A fixed axle for the pinion that makes two gripper jaws move alike.

- Datum: the plate face it stands on, z away from the plate.
- Plate: aluminium, with a seat 25 across and 4.5 deep, and an M12 thread in its floor.
- Pinion: centred at z 50, 20 wide, with a bronze bush of 20.08 bore.
- A washer, 35 across with a 13 hole, closes the outer end.
- Two racks pass the pinion on opposite sides.
- Load: in a brake stop each rack pushes with 2,100 N the same way, so 4,200 N sideways on the axle.
- Motion: about one and a quarter turns per jaw stroke.
- Indoors, lint; no regular greasing.
- 150 a year.

The load sits 50 from the plate, so the foot matters as much as the bearing surface. I turn the post from 42CrMo4 bar, grind the journal for the bronze bush and then blacken the whole post.

A 13.5 hole runs right through, so one long M12 screw clamps washer, post and plate together. The lower body is 40 across, which gives the foot a wide ring to stand on. The moment there is 4,200 × 0.05 = 210 N m. About 30 kN of screw force keeps the foot closed, and an M12 screw of class 12.9 gives twice that. A spigot 4 long fits the 25 seat and fixes the position.

The journal is 20 across and 20.4 long. The pinion is 20 wide, so it keeps 0.4 of end play when the washer is tight. At the journal's root the bending is 4,200 × 10.2 = 43 N m. On the 20/13.5 tube that gives about 70 MPa. A fully tightened screw adds 65,000/171 = 380 MPa of compression, and this load is why the post is alloy steel.

CAD program (build123d, mm):

```python
"""Pinion post."""

from typing import NamedTuple
from build123d import *

LEAD_IN = 0.8
PLAY = 0.04  # off the diameter of a spigot
CLEAR = {3: 3.4, 4: 4.5, 5: 5.5, 6: 6.6, 8: 9, 10: 11, 12: 13.5, 16: 17.5, 20: 22, 24: 26}


def outline(*corners):
    """A face through corners (u, v) or (u, v, radius)."""
    area = sum(a[0] * b[1] - a[1] * b[0] for a, b in zip(corners, corners[1:] + corners[:1]))
    with BuildSketch() as sketch:
        Polygon(*[c[:2] for c in (corners if area > 0 else corners[::-1])], align=None)
        for u, v, radius in (c for c in corners if len(c) > 2):
            fillet(sketch.vertices().sort_by_distance((u, v, 0))[0], radius)
    return sketch.sketch.face()


def stepped(start, *steps, edge=LEAD_IN):
    """The (radius, height) line of a turned surface from its (diameter, end) steps. Edges are broken; a bore takes a negative edge."""
    line, z = [], start
    for k, (d, end) in enumerate(steps):
        proud = [j in (-1, len(steps)) or (d - steps[j][0]) * edge > 4 * edge * edge for j in (k - 1, k + 1)]
        line += [(d / 2 - edge, z), (d / 2, z + abs(edge))] if proud[0] and edge else [(d / 2, z)]
        line += [(d / 2, end - abs(edge)), (d / 2 - edge, end)] if proud[1] and edge else [(d / 2, end)]
        z = end
    return tuple(line)


class Round(NamedTuple):
    """The half section of a turned piece: its outer line and its bore, both rising along Z."""
    outer: tuple
    inner: tuple = ()

    def section(self):
        return Plane.XZ * outline(*self.outer, *(self.inner or ((0, self.outer[0][1]), (0, self.outer[-1][1])))[::-1])


BEAM_HEIGHT = 100
PINION_POST = Round(stepped(-4, (25 - PLAY, 0), (40, BEAM_HEIGHT / 2 - 10.2), (20, BEAM_HEIGHT / 2 + 10.2)), stepped(-4, (CLEAR[12], BEAM_HEIGHT / 2 + 10.2), edge=0))

with BuildPart() as post:
    revolve(PINION_POST.section())

result = post.part
```
